Please design the body of a disposable laboratory plate that stores 384 liquid samples of 120 µL, frozen at -80 °C. We need 500,000 a year, at 55 g or less each.

Heights are from the resting plane, plan positions from the outline's centre.

- Robot nests: outline 127.76 x 85.48 mm, corners R3.18.
- Clamps: a foot step 2.41 mm high, at least 1.27 mm wide.
- Pipettes: 24 x 16 wells at 4.5 mm pitch, centred.
- Lid: body 122.5 to 124.5 by 80.5 to 82.3 mm.
- Sealing film: pressed round every well, 14.6 mm up at most.
- Plate below in a stack: either its own kind under 0.1 mm foil, or a top up to 124.5 x 82.3 mm.
- Centrifuge pad: 110 x 74 mm, centred, 1.5 mm up; it takes 4.0 kN.

It meets DMSO, ethanol and 121 °C steam. Pipettes must leave almost nothing behind.

Frozen, 120 µL swells to 131. Square wells, 3.65 mm at the mouth with 0.85 mm walls, hold 135 µL; round ones with the same walls hold about 108. A 100° V gathers the last drop.

Polypropylene stands the solvents and the steam, and injection moulding makes the whole body in one shot. Wells taper 0.75° to release their pins.

Under each V is a 1.5 mm square flat, 1.4 mm up, so the centrifuge pad meets the flats first. They share 4.0 kN over 864 mm², about 4.6 MPa.

A 1.0 mm deck and skirt, hollow behind and tied by 16 ribs, keep the mass to 48 g. Beads 0.25 mm high round every mouth concentrate the sealing pressure.

The foot is recessed 1.0 mm to drop over the plate below. Six pads inside it leave 124.8 x 82.6 mm, and the well tips clear the beads below by 0.15 mm, enough for the foil.

CAD program (build123d, mm):

```python
"""Plate. The plate; without its wells it is the room of the mould before the pins are set in."""

from math import radians, sqrt, tan
from build123d import *

HEIGHT = 14.6  # over the sealing beads
DECK_Z = 14.35  # ANSI/SLAS 2
WALL = 1.0  # deck, skirt, shelves and flange wall
DRAFT = 1.0
EDGE_R = 0.4
INSIDE_R = 0.3  # under the deck
ROOT_R = 0.5  # skirt to flange and ribs to well block
CEILING = DECK_Z - WALL
LENGTH, WIDTH = 127.76, 85.48
FLANGE_R = 3.18
FLANGE_H = 2.41
DECK_L, DECK_W = 122.8, 80.6
SKIRT_R = 1.5
KEY = 8.0  # legs of the two key corners beside row P
SHELF_Z = 8.0  # the key corners end on shelves
COLUMNS, ROWS = 24, 16
PITCH = 4.5
MOUTH = 3.65
MOUTH_R = 0.3
WELL_DRAFT = 0.75
WELL_DEPTH = 12.4  # from the beads to the apex
FLOOR_SLOPE = 40.0  # a V of 100 degrees
FLOOR = 0.8  # under the apex
TIP = 1.5  # square flat under each V, which bears on the support pad of a centrifuge or sealer
TIP_DRAFT = 42.0
BLOCK_Z = 2.7  # underside of the well block, between the Vs
BLOCK_R = 1.0
LAND = PITCH - MOUTH
FIELD_L, FIELD_W = COLUMNS * PITCH, ROWS * PITCH
TIP_Z = HEIGHT - WELL_DEPTH - FLOOR
TIP_ROOT = TIP + 2 * (BLOCK_Z - TIP_Z) * tan(radians(TIP_DRAFT))
GATE_ROOM_D, GATE_SEAT_D = 3.5, 2.5
GATE_MARK_D, GATE_MARK_H = 2.0, 0.6
BEAD = 0.5
BEAD_DRAFT = 10.0
BEAD_RUNOUT = 1.3
SIDE_RIBS, SIDE_RIB_PITCH = 5, 5 * PITCH
END_RIBS, END_RIB_PITCH = 3, 6 * PITCH
RIB = 1.0
RIB_DRAFT = 0.5
RIB_FOOT = 1.2  # from the middle of the skirt; it stays clear of the beads below
RIB_SLOPE = 55.0
RIB_R = 1.0
RECESS = 1.0
SBS_TOP_L, SBS_TOP_W = 124.5, 82.3
STACK_PLAY = 0.15  # a side
PAD_R = 10.0
PAD_LEAD = 0.5
DENT = 0.2  # outside each pad; kept within the tolerance of ANSI/SLAS 1
HANGING = (Align.CENTER, Align.CENTER, Align.MAX)


def pad_places(length, width):
    """Centres of six arcs that touch a rectangle from outside: two on each long side, one at each end."""
    return (GridLocations(2 * SIDE_RIB_PITCH, width + 2 * PAD_R, 2, 2).local_locations
            + GridLocations(length + 2 * PAD_R, 0, 2, 1).local_locations)


def recess_form():
    """Room inside the flange, less the pads and their lead-ins."""
    with BuildPart() as pad:
        with BuildSketch(Plane.XY.offset(RECESS)):
            Circle(PAD_R)
        extrude(amount=-RECESS, taper=DRAFT)
        chamfer(pad.edges().group_by(Axis.Z)[0], PAD_LEAD)
    with BuildPart() as form:
        with BuildSketch():
            RectangleRounded(LENGTH - 2 * WALL, WIDTH - 2 * WALL, FLANGE_R - WALL)
        extrude(amount=RECESS, taper=DRAFT)
        with Locations(pad_places(SBS_TOP_L + 2 * STACK_PLAY, SBS_TOP_W + 2 * STACK_PLAY)):
            add(pad.part, mode=Mode.SUBTRACT)
    return form.part


def skirt_form(inset, edge_r):
    """Drafted body with its key corners, `inset` inside the skirt's outer face."""
    foot = inset - (DECK_Z - RECESS) * tan(radians(DRAFT))
    with BuildPart() as form:
        for top, keyed in ((SHELF_Z, False), (DECK_Z, True)):
            with BuildSketch(Plane.XY.offset(RECESS)) as plan:
                Rectangle(DECK_L - 2 * foot, DECK_W - 2 * foot)
                if keyed:
                    chamfer(plan.vertices().group_by(Axis.Y)[0], KEY - foot * (2 - sqrt(2)))
                fillet(plan.vertices(), SKIRT_R - foot)
            extrude(amount=top - inset - RECESS, taper=DRAFT)
            fillet(form.edges().group_by(Axis.Z)[-1], edge_r)
    return form.part


def hanging_form(length, width, top, bottom, angle, radius=0):
    """Block that narrows from its top downward: the well block, a well or a rib."""
    with BuildPart() as form:
        with Locations((0, 0, top)):
            Box(length, width, top - bottom, align=HANGING)
        draft(form.faces().group_by(Axis.Z)[1], Plane.XY.offset(top), -angle)
        if radius:
            fillet(form.edges().group_by(Axis.Z)[1], radius)
    return form.part


def rib_form(span):
    """Two opposite ribs along X; each slopes down from the well block to its foot."""
    toe = span / 2 - RIB_FOOT
    knee = toe - (BLOCK_Z - RECESS) / tan(radians(RIB_SLOPE))
    with BuildPart() as form:
        with BuildSketch(Plane.XZ) as side:
            Polygon((0, BLOCK_Z), (knee, BLOCK_Z), (toe, RECESS), (span / 2, RECESS), (span / 2, CEILING),
                    (0, CEILING), align=None)
            fillet(side.vertices().group_by(Axis.X)[1], RIB_R)
            mirror(about=Plane.YZ)
        extrude(amount=RIB, both=True)
        add(hanging_form(LENGTH, RIB, CEILING, 0, RIB_DRAFT), mode=Mode.INTERSECT)
    return form.part


def bead_form(span):
    """Sealing bead along X."""
    with BuildPart() as form:
        with Locations((0, 0, HEIGHT)):
            Box(span + 2 * BEAD_RUNOUT, BEAD, HEIGHT - DECK_Z, align=HANGING)
        draft(form.faces().group_by(Axis.Z)[1], Plane.XY.offset(DECK_Z), BEAD_DRAFT)
    return form.part


def well_form():
    """Room of one well, a tapered square that ends in a cone: 135 µL to the deck, 139 to the top of the beads."""
    with BuildPart() as form:
        add(hanging_form(MOUTH, MOUTH, DECK_Z, 0, WELL_DRAFT, MOUTH_R))
        with Locations((0, 0, HEIGHT)):
            Cone(0, WELL_DEPTH / tan(radians(FLOOR_SLOPE)), WELL_DEPTH, align=HANGING, mode=Mode.INTERSECT)
    return form.part


wells = True

with BuildPart() as plate:
    # Flange, dented outside the pads
    with BuildSketch() as foot:
        Rectangle(LENGTH, WIDTH)
        with Locations(pad_places(LENGTH - 2 * DENT, WIDTH - 2 * DENT)):
            Circle(PAD_R, mode=Mode.SUBTRACT)
        fillet(foot.vertices(), FLANGE_R)
    extrude(amount=FLANGE_H, taper=DRAFT)
    fillet(plate.edges().group_by(Axis.Z)[-1], EDGE_R)

    # Skirt and deck, hollow from below, and the stacking recess
    add(skirt_form(0, EDGE_R))
    fillet(plate.edges(Select.NEW), ROOT_R)
    add(skirt_form(WALL, INSIDE_R), mode=Mode.SUBTRACT)
    add(recess_form(), mode=Mode.SUBTRACT)

    # Well block, with ribs that end in the middle of the skirt
    with BuildPart() as block:
        add(hanging_form(FIELD_L + LAND, FIELD_W + LAND, CEILING, BLOCK_Z, WELL_DRAFT, BLOCK_R))
        for places, span, turn in ((GridLocations(SIDE_RIB_PITCH, 0, SIDE_RIBS, 1), DECK_W - WALL, 90),
                                   (GridLocations(0, END_RIB_PITCH, 1, END_RIBS), DECK_L - WALL, 0)):
            with places:
                add(rib_form(span), rotation=(0, 0, turn))
            fillet(block.edges(Select.NEW).filter_by(Plane.XY, reverse=True), ROOT_R)

    # Sealing beads
    with GridLocations(0, PITCH, 1, ROWS + 1):
        add(bead_form(FIELD_L))
    with GridLocations(PITCH, 0, COLUMNS + 1, 1):
        add(bead_form(FIELD_W), rotation=(0, 0, 90))

    with GridLocations(PITCH, PITCH, COLUMNS, ROWS):
        add(hanging_form(TIP_ROOT, TIP_ROOT, BLOCK_Z, TIP_Z, TIP_DRAFT))

    # Room for the nozzle's nose and the sunk gate mark, under the middle crossing of the walls
    with BuildSketch(Plane.XZ):
        Polygon((0, TIP_Z), (GATE_ROOM_D / 2, TIP_Z), (GATE_SEAT_D / 2, BLOCK_Z), (GATE_MARK_D / 2, BLOCK_Z),
                (0, BLOCK_Z + GATE_MARK_H), align=None)
    revolve(mode=Mode.SUBTRACT)

    # Wells
    if wells:
        with GridLocations(PITCH, PITCH, COLUMNS, ROWS):
            add(well_form(), mode=Mode.SUBTRACT)

result = plate.part
```
